The upper and lower skins of a right wing meet edge to edge at the leading edge, and 1 mm plastic gives glue no hold there. Near the tip we need a piece behind this seam that joins both skins and also sets the ribs.

Datum: root leading edge; x outward along the wing, in mm.

- Inside of the skins: 1 under a NACA four-digit section, 13% thick with 3.5% parabolic camber; leading edge 57x/942 aft of the datum, chord = 272 - 97x/942.
- Ribs, 2 thick, centred at x 674 and 800. Their noses are cut back for this piece.
- The next piece inboard ends at x 673.9; the tip's spigot begins at x 928.
- The ribs must not shift along the wing before the glue sets.
- Mean air pressure 700 Pa; -10 to 45 °C.
- 120 a year.

Butted skins need a lap, and it has to follow a nose that tapers along the span. Sintered PA12 makes that shape without a tool at 120 a year.

The strip is a thin channel, 0.9 mm thick, that starts 1.19 mm under the outer surface: the skin plus 0.19 mm of glue. It reaches back over 4% of the chord, about 8 mm inboard and 7 mm at the tip, so that each skin has a bonded band instead of an edge.

Small cross walls, also 0.9 mm thick, stand in the channel. Two of them form a 2.2 mm groove for the rib at x 800. A single one stands outboard of the rib at x 674, which the strip shares with its neighbour. The ribs are thereby placed along the span without a jig.

The piece runs from x 674.1 to 927.8. That leaves 0.2 mm at each end, 0.4 mm in all. Sintering holds a length to about 0.3%, here 0.8 mm, so a long piece can still bear on its neighbours. Try each one dry, and sand its outboard end until there is a gap at both ends.

The model, in build123d:

```python
"""Right outer nose. The origin is the root's leading edge, y runs aft and z up. Outward is -x here: the brief's x 800 lies at -800."""

import math
from functools import cache
from build123d import *

SKIN = 1
INSIDE = SKIN + 0.19
PLAY = 0.2
RIB = 2
GLUE_FIT = 0.1
ROOT = (118, 429, 217)
PANEL, ROOT_CHORD, TIP_CHORD, SWEEP = 942, 272, 175, 57
THICK, CAMBER, EDGE = 0.13, 0.035, 0.8  # parts of the chord; half the trailing edge
OUTER_SPAR = (280, 675)
NOSE_LAP, NOSE_T = 0.04, 0.9  # strip behind the leading edge's seam: part of the chord, wall
AILERON_IN = 418
TIP_SPIGOT = 14
BOOM_X = 425
BOOM_D = 30
BOOM_SPAN, BOOM_RIB = BOOM_X - ROOT[0], (BOOM_D + GLUE_FIT + RIB) / 2
RIBS = {"bay": 110, "inner boom": BOOM_SPAN - BOOM_RIB, "outer boom": BOOM_SPAN + BOOM_RIB, "aileron": AILERON_IN - 2, "servo": 545,
        "outer": OUTER_SPAR[1] - RIB / 2, "tip": 800}
NOSE_STRIPS = {"inner": (RIB + 0.1, RIBS["inner boom"] + RIB / 2), "middle": (RIBS["outer boom"] - RIB / 2, RIBS["outer"] - 0.1),
               "outer": (RIBS["outer"] + 0.1, PANEL - TIP_SPIGOT - PLAY)}


def spread(a, b, count, power=1):
    """count + 1 values from a to b; a power over 1 crowds them toward a."""
    return [a + (b - a) * (k / count) ** power for k in range(count + 1)]


def outline(points, *corners):
    """A spline through the points, closed by straight lines over the corners."""
    curve = Edge.make_spline([Vector(p) for p in points], parameters=list(range(len(points))))
    return Wire([curve, *Wire.make_polygon([points[-1], *corners, points[0]], close=False).edges()])


def slab(x=(-1300, 1300), y=(-100, 1600), z=(-100, 400)):
    return Solid.make_box(x[1] - x[0], y[1] - y[0], z[1] - z[0], Plane((x[0], y[0], z[0])))


def foil(s):
    """Half the thickness of a unit section, at s * s of its chord."""
    return 5 * (0.2969 * s - 0.126 * s ** 2 - 0.3516 * s ** 4 + 0.2843 * s ** 6 - 0.1036 * s ** 8)


def foil_point(s, lead, trail, thickness, camber=0, edge=EDGE):
    """s runs from 1 at the trailing edge over the top to 0 at the nose, and underneath to -1."""
    return lead + (trail - lead) * s * s, math.copysign(thickness * foil(abs(s)) + edge * s * s, s) + 4 * camber * s * s * (1 - s * s)


def panel_row(span):
    lead = SWEEP * span / PANEL
    return span, lead, lead + ROOT_CHORD + (TIP_CHORD - ROOT_CHORD) * span / PANEL, 0, 1


def wing_point(row, s, inset=0):
    span, lead, trail, rise, swell = row
    before, here, after = (Vector(span, *foil_point(v, lead, trail, (trail - lead) * THICK * swell, (trail - lead) * CAMBER)) for v in (s - 1e-4, s, s + 1e-4))
    way = (after - before).normalized()
    return here + Vector(0, way.Z * inset, rise - way.Y * inset)


def wing_body(rows, inset=lambda s: 0, reach=1):
    """Whole sections through the rows, cut off at `reach` of the chord."""
    return Solid.make_loft([outline([wing_point(r, s, inset(s)) for s in spread(reach ** 0.5, -reach ** 0.5, 28)]) for r in rows], len(rows) == 2)


@cache
def nose_strip(name):
    """Laps the seam of the leading edge. Each rib's nose sits in one of its grooves, which set the ribs' stations and twist."""
    start, end = NOSE_STRIPS[name]
    groove = (RIB + PLAY) / 2
    with BuildPart() as room:
        add(wing_body([panel_row(start - 1), panel_row(end + 1)], lambda s: INSIDE + NOSE_T, 1.5 * NOSE_LAP))
        add([slab(x=sorted((x + side * groove, x + side * (groove + NOSE_T)))) for x in RIBS.values() for side in (1, -1) if start < x + side * groove < end], mode=Mode.SUBTRACT)
    with BuildPart() as part:
        add(wing_body([panel_row(start), panel_row(end)], lambda s: INSIDE, NOSE_LAP))
        add(room.part, mode=Mode.SUBTRACT)
    return part.part


left = nose_strip("outer")

with BuildPart() as part:
    add(left)
    mirror(about=Plane.YZ, mode=Mode.REPLACE)

result = part.part
```
